A spring balancer pulls on a robot's elbow from the left. The stub axle that takes this pull is also the left pivot of the forearm. All distances are in mm from the arm's mid-plane, outward.

- Balancer: its eye turns on a spherical roller bearing 40 × 80 × 28, centred at 290 and held by an M40 × 1.5 lock nut. The eye's inner side is at 265, with an opening 62 across round the axle. Pull up to 14 kN.
- Lower arm: an ear with an 80 H7 bore from 98 to 163. An M80 × 2 nut on its outer face locks the axle once its position is set.
- Forearm: tapered roller bearing 65 × 100 × 23 from 56 to 79, loaded with up to 29 kN. Seal lips run on 65 inside it and on 80 from 80 to 90.
- An M20 tie rod ends in this axle and draws it inward.
- Keep clear of the cables inside 35.

One per machine, 150 machines a year.

The balancer's pull hangs 127 mm outside the ear, so bending there decides the axle. At the thread relief, 77 mm across, it is 14 kN × 130 mm / 44,800 mm³ = 41 MPa. Quenched and tempered 42CrMo4 takes that with ample margin for the constant changes of load. The part is turned on a centre and blackened.

I keep it thick as far out as the eye allows: 74 mm to 254, then 52 mm, which passes the eye's 62 mm opening with 5 mm all round and ends as the bearing's shoulder at 276. The 40 mm seat, a relief and the M40 × 1.5 thread finish it at 315.

Inward of the ear, the step from 80 to 65 mm at 79 presses on the forearm's bearing. The inner end has an M20 thread 40 mm deep, two diameters, for the tie rod.

CAD program (OpenSCAD, mm):

```openscad
// Left journal.

$fn = 180;

BALANCER_Y = 290;
PITCH = 2.5;  // of the M20 thread
PLAY = 0.04;
LEAD_IN = 0.8;

PIVOT_BEARING = [40, 80, 28];  // sealed spherical roller bearing BS2-2208
ELBOW_BEARING = [65, 100, 23];  // tapered roller bearing 32013
ELBOW_SEAL = [80, 100, 10];
ELBOW_INSET = ELBOW_SEAL[2] + 1;
PIN_REACH = 36;
ELBOW_FACE = 163;
JOURNAL_D = 80;
UPPER_FACE = 90;
LUG_GAP = 40;
ELBOW_SEAT = UPPER_FACE - ELBOW_INSET;
RING = PIVOT_BEARING[2] / 2;
JOURNAL_START = LUG_GAP - 1;

// Steps from JOURNAL_START upward: diameter, z at which it ends, chamfers at its lower and upper edge
LEFT_JOURNAL = [
    [ELBOW_BEARING[0], ELBOW_SEAT, LEAD_IN, 0],
    [JOURNAL_D - PLAY / 2, ELBOW_FACE - 5, LEAD_IN, 0],
    [77, ELBOW_FACE - 1, 0, 0],
    [JOURNAL_D - PLAY / 2, ELBOW_FACE + 17, 0, LEAD_IN],
    [74, BALANCER_Y - PIN_REACH, 0, LEAD_IN],
    [52, BALANCER_Y - RING, 0, LEAD_IN],
    // bearing, relief, thread of the lock nut
    [PIVOT_BEARING[0], BALANCER_Y + RING - 1, 0, 0],
    [37.5, BALANCER_Y + RING + 2, 0, 0],
    [40, BALANCER_Y + RING + 11, 0, LEAD_IN]
];

TIE_HOLE_D = 20;
TIE_HOLE_DEPTH = 40;

eps = 0.01;

// The points [r, z] along turned steps, their outer edges chamfered.
function stepped(steps, start) = [
    for (k = [0 : len(steps) - 1])
        let (
            r = steps[k][0] / 2,
            begin = k > 0 ? steps[k - 1][1] : start,
            end = steps[k][1],
            first = steps[k][2],
            last = steps[k][3]
        )
        each concat(
            first > 0 ? [[r - first, begin], [r, begin + first]] : [[r, begin]],
            last > 0 ? [[r, end - last], [r - last, end]] : [[r, end]]
        )
];

module turn(steps, start) {
    rotate_extrude()
        polygon(concat(
            [[0, start]],
            stepped(steps, start),
            [[0, steps[len(steps) - 1][1]]]
        ));
}

// The room of one blind tapped hole, up from z = 0.
module tapped(d, depth, pitch) {
    r = d / 2;
    core = (d - pitch) / 2;
    run = 3 * pitch;
    rotate_extrude()
        polygon([
            [0, -eps], [r, -eps], [r, depth],
            [core, depth], [core, depth + run],
            [0, depth + run + 0.6 * core]
        ]);
}

difference() {
    turn(LEFT_JOURNAL, JOURNAL_START);
    translate([0, 0, JOURNAL_START])
        tapped(TIE_HOLE_D, TIE_HOLE_DEPTH, PITCH);
}
```
